At each end of an aluminium busway housing, a joint's earth strap is screwed down on site and must pass 6 kA for 1 s into the housing. Design the terminal that it lands on. Measure along from the housing's end, across from its centreline and up from its underside, in mm. Two M6 screws stand at ±14, 13.5 along, and enter 5 to 7.5 below the strap, which lies at 51. The housing has two rails with lips 2 thick, their tops at 51. The lips are 43.1 apart for the first 29 and 42 apart beyond. Under them is a room 65 wide, from the deck at 44.5 (43 under the screws) up to 49, open at the end. Each lip has a 4.5 hole for an M4 screw, at ±27 and 37.5 along. The joint's shell must also be stopped 34 along, above the rails. The strap may be retightened over the years. We need 40,000 a year.

The block must conduct into the rails for life, so it is welded rather than screwed. It is 6061-T6, extruded as a pad on two wings, then sawn and milled. The pad is 43 wide, which leaves a weld gap of 0.05 a side, and 26 long. Two seams, 2 deep and about 25 long, give 100 mm², against about 57 needed for 6 kA.

The wings span 64 and lie under the lips, where they back the seams. They run on to 43 from the end, with the middle cut away. Tapped M4 holes there, 37.5 along, take screws through the lips. These hold the block for welding, and their 7 mm heads stop the joint's shell at 34.

Aluminium threads would wear under retightening, so each M6 hole is a 9 mm seat for a pressed-in steel nut. A counterbore below, 13.5 x 2, takes the nut's flange, so that tightening draws it against the block. The pad is tinned for the strap.

The model, in build123d:

```python
"""Earth block. Its outer end is at y = 0, and the wings point to +Y."""

from build123d import *

HEIGHT = 51
PLAY = 0.2  # a side, between short pieces
DECK_Z = 44.5
LIP = 2
CORNER = 0.5
PAD_WIDTH = 43  # it fills the gap to the lips, and the beads along its edges are painted over
PAD_LENGTH = 26
WING_SPAN = 64
WING_LENGTH = 43
WING_GAP = 46
WING_CORNER = 2
BLOCK_Z = DECK_Z + 2 * PLAY
EARTH_HOLE_SPACING = 28
EARTH_HOLE_INSET = 13.5
NUT_HOLE = 9
NUT_FLANGE = 2
NUT_SEAT_D = 13.5
STOP_X = 27
STOP_INSET = 37.5
STOP_THREAD = 4
STANDING = (Align.CENTER, Align.MIN)


def earth_block_section(stock=0):
    """A pad level with the rails, on two wings that lie under their lips. As extruded, the pad has stock on each flank."""
    with BuildSketch() as section:
        with Locations((0, BLOCK_Z)):
            RectangleRounded(WING_SPAN, HEIGHT - LIP - BLOCK_Z, CORNER, align=STANDING)
            Rectangle(PAD_WIDTH + 2 * stock, HEIGHT - BLOCK_Z, align=STANDING)
        if stock:
            fillet(section.vertices().group_by(Axis.Y)[-1], CORNER)
    return section.sketch


section = earth_block_section()
with BuildPart() as block:
    with BuildSketch(Plane.XZ):
        add(section)
    extrude(amount=-WING_LENGTH)
    with BuildSketch(Plane.XY.offset(BLOCK_Z)):
        with Locations((0, PAD_LENGTH)):
            RectangleRounded(WING_GAP, WING_LENGTH, WING_CORNER, align=STANDING)
    extrude(amount=HEIGHT - BLOCK_Z, mode=Mode.SUBTRACT)
    # Seats for the earth nuts, from below
    with Locations(Location((0, EARTH_HOLE_INSET, BLOCK_Z), (180, 0, 0))):
        with GridLocations(EARTH_HOLE_SPACING, 0, 2, 1):
            CounterBoreHole(NUT_HOLE / 2, NUT_SEAT_D / 2, NUT_FLANGE)
    with Locations((0, STOP_INSET, HEIGHT)):
        with GridLocations(2 * STOP_X, 0, 2, 1):
            Hole(STOP_THREAD / 2)

result = block.part
```
